At each front corner of a small indoor robot, white LEDs on a board 9 mm behind the surface must show as one even L of light. Measure along the flat front facet from its corner with the side, and upward from the floor. The lamp frame's face lies 2.05 mm behind the surface. Its L-shaped opening starts at 2.9 mm. The upright runs from 8.9 mm high, where it ends at 4.0 mm, to 31.9 mm, where it ends at 6.7 mm. The arm runs from there up to 35.9 mm and out to 32.4 mm, where its lower corner is rounded to 3.1 mm. Behind the arm, the frame's walled light chamber reaches only to 29.0 mm. The cover's post ends at 1.7 mm and its brow at 37.1 mm, meeting in a 0.7 mm radius; the skirt's top is at 8 mm. A dark window will be cut to fit round the piece. The other corner is a mirror image. 300 pieces a year.

Opal acrylic spreads the light of separate LEDs, and a flat L can be laser-cut without tooling. Sheet of 2 mm brings the outer face flush with the facet and leaves 0.05 mm for the bond.

The outline follows the frame's opening with a land of 0.9 to 1.0 mm along its straight edges for glue. That makes it 27.9 mm long and 28.8 mm high. It keeps 0.3 mm from post and brow, and its foot reaches the skirt. The corner under the brow has a 0.4 mm radius, to sit inside the cover's 0.7 mm. The arm's lower end is rounded to 4 mm.

The arm ends at 29.9 mm, to suit an opening that ends with the light chamber at 29.0 mm. An opening out to 32.4 mm would have its last 3.4 mm beyond the chamber, and the L's tip would show dim. The frame's designer is asked to end the opening at 29.0 mm, with the same 3.1 mm corner. Frame and piece go together: the longer opening would reach 2.5 mm past this piece.

Both faces are plain, so the same piece turned over serves the mirrored corner.

The part in OpenSCAD (millimetres):

```openscad
// Diffuser.

$fn = 96;

SKIRT_Z = 8;
BROW_Z = 37.1;
POST_W = 1.7;
SEAM = 0.3;
SHEET_T = 2;
LIGHT_FOOT = 4.9;
LIGHT_KNEE = 7.6;
LIGHT_END = 29.9;  // the light chamber's end at 29.0, and the land for glue
LIGHT_ARM_Z = 31;
LIGHT_END_R = 4;
LIGHT_CORNER_R = 0.4;

// Points of a quarter circle, counterclockwise from the angle start.
function quarter(centre, r, start) =
    let (n = $fn / 4)
    [for (i = [0 : n]) centre + r * [cos(start + 90 * i / n), sin(start + 90 * i / n)]];

// The L of a corner light, drawn in its facet.
module light() {
    s0 = POST_W + SEAM;
    top = BROW_Z - SEAM;
    polygon(concat(
        [[s0, SKIRT_Z], [LIGHT_FOOT, SKIRT_Z], [LIGHT_KNEE, LIGHT_ARM_Z]],
        quarter([LIGHT_END - LIGHT_END_R, LIGHT_ARM_Z + LIGHT_END_R], LIGHT_END_R, -90),
        [[LIGHT_END, top]],
        quarter([s0 + LIGHT_CORNER_R, top - LIGHT_CORNER_R], LIGHT_CORNER_R, 90)
    ));
}

module diffuser() {
    linear_extrude(SHEET_T) light();
}

diffuser();
```
